- Seals the front of a gel cassette to a tank wall, so that two buffer baths stay apart along both sides and the bottom.
- Tank wall: 2.4 mm thick at the top, widening evenly on both faces to 4.5 mm at the chamber floor. It has a U-shaped opening, 90 mm wide at the top and 88 mm at the sill, with 4 mm corners. The sill is 5.5 mm above the chamber floor, the wall's top 98.7 mm.
- Cassette: 100 mm wide, stands on the same floor, centred on the opening. When clamped, its front face lies 5.5 mm behind the wall's mid-plane. The gel covers the middle 80 mm.
- The cassette slides in from above, then is pressed forward with 110 to 120 N.
- Works in salt buffer up to 40 °C; washed in place with water and mild detergent.
- 16,000 a year.

With only about 115 N for some 285 mm of sealing line, there is 0.4 N per mm. That calls for a soft rubber and a narrow contact, so I choose 30 Shore A silicone, compression moulded.

The body is a U with a groove that pushes over the wall's edge. The groove is 0.2 mm tight on each face, which holds the gasket and seals it to the wall.

Toward the cassette stands a bead 3 mm high, 2.8 mm wide at the root and 1 mm at its round tip. It runs 47 mm either side of the middle, on the cassette's border and clear of the gel, and 3 mm above the floor. Its free tip overlaps the clamped cassette by 1.3 mm; what the tank and clamp give comes off that.

The top 5.4 mm of each side slopes away, so a cassette coming down does not catch the bead. The whole bead lies in one mould half, which keeps flash off the sealing line.

CAD program (build123d, mm):

```python
"""Gasket. Origin on the opening's centre line, 13 below the chamber floor and 10 behind the wall's mid-plane; +Y points to the cassette, +Z up."""

from functools import cache
from math import radians, tan
from build123d import *

RIB_DRAFT = 0.6
TANK_Z = 10
TANK_WALL = 3
FLOOR = TANK_Z + TANK_WALL
BAY_X = 61  # centre of each chamber
SHELF = 111.7
SEAT_Y, SEAT_T = -10, 2.4  # the wall that carries the gaskets
WINDOW, SILL = (44, 45), 18.5  # its openings: half width at sill and top
GASKET_X, GASKET_Y, GASKET_WEB, GASKET_GRIP = 49.5, (-14, -6.2), 2, 0.2  # 30 Shore A, section
BEAD_X, BEAD_Z, BEAD_LEAD = 47, 16, 6
BEAD_H, BEAD_W = 3, (2.8, 1)  # drawn free, 1.3 into the cassette


def lean(angle, height):
    return height * tan(radians(angle))


def about(middle, half):
    return middle - half, middle + half


def block(x, y, tip, root, taper=RIB_DRAFT, radius=0):
    """A drafted rib or pocket that spans x and y at height tip, and widens toward height root."""
    grow = lean(taper, abs(tip - root))
    size = abs(x[1] - x[0]) + 2 * grow, abs(y[1] - y[0]) + 2 * grow
    with BuildPart() as part:
        with BuildSketch(Plane((sum(x) / 2, sum(y) / 2, root), x_dir=(1, 0, 0), z_dir=(0, 0, tip - root))):
            RectangleRounded(*size, radius + grow) if radius else Rectangle(*size)
        extrude(amount=abs(tip - root), taper=taper)
    return part.part


def prism(points, x):
    """A side outline (y, z), drawn out over the span x."""
    with BuildPart() as part:
        with BuildSketch(Plane.YZ.offset(min(x))):
            with BuildLine():
                Polyline(points, close=True)
            make_face()
        extrude(amount=abs(x[1] - x[0]), dir=(1, 0, 0))
    return part.part


def seat_window(inset=0):
    """The U-shaped opening in the gasket wall, about a chamber's centre."""
    low, high = WINDOW[0] - inset, WINDOW[1] - inset
    with BuildPart() as part:
        with BuildSketch(Plane.XZ.offset(-SEAT_Y)) as outline:
            Polygon((-low, SILL + inset), (low, SILL + inset), (high, SHELF + 1), (-high, SHELF + 1), align=None)
            fillet(outline.vertices().group_by(Axis.Y)[0], 4 - inset)
        extrude(amount=5, both=True)
    return part.part


def seat_wall(half, grip=0, foot=TANK_Z):
    """The gasket wall of one chamber; with a grip, the narrower groove in the gasket."""
    with BuildPart() as part:
        add(block(about(0, half), about(SEAT_Y, SEAT_T / 2 - grip), SHELF, foot))
        add(seat_window(), mode=Mode.SUBTRACT)
    return part.part


@cache
def make_gasket():
    """At 110 to 120 N the bead is squeezed 25 to 35% at the sides and 16% at the middle of its foot; tank and clamp give the rest."""
    face, (root, tip) = GASKET_Y[1], (w / 2 for w in BEAD_W)
    with BuildPart() as gasket:
        with BuildLine() as path:
            FilletPolyline([(side * BEAD_X, face, z) for side, z in ((-1, SHELF), (-1, BEAD_Z), (1, BEAD_Z), (1, SHELF))], radius=4)
        with BuildSketch(Plane.XY.offset(SHELF)) as bead:
            with Locations((-BEAD_X, face)):
                Polygon((-root, 0), (root, 0), (tip, BEAD_H), (-tip, BEAD_H), align=None)
            fillet(bead.vertices().group_by(Axis.Y)[-1], tip)
        sweep(path=path.line)
        add(prism([(face + 0.3, SHELF), (face + BEAD_H + 0.3, SHELF - BEAD_LEAD), (face + BEAD_H + 0.3, SHELF)], about(0, BAY_X)), mode=Mode.SUBTRACT)  # lead-in
        with Locations((0, GASKET_Y[0], FLOOR)):
            Box(2 * GASKET_X, face - GASKET_Y[0], SHELF - FLOOR, align=(Align.CENTER, Align.MIN, Align.MIN))
        add([seat_window(GASKET_WEB), seat_wall(BAY_X, GASKET_GRIP)], mode=Mode.SUBTRACT)
    return gasket.part


result = make_gasket()
```
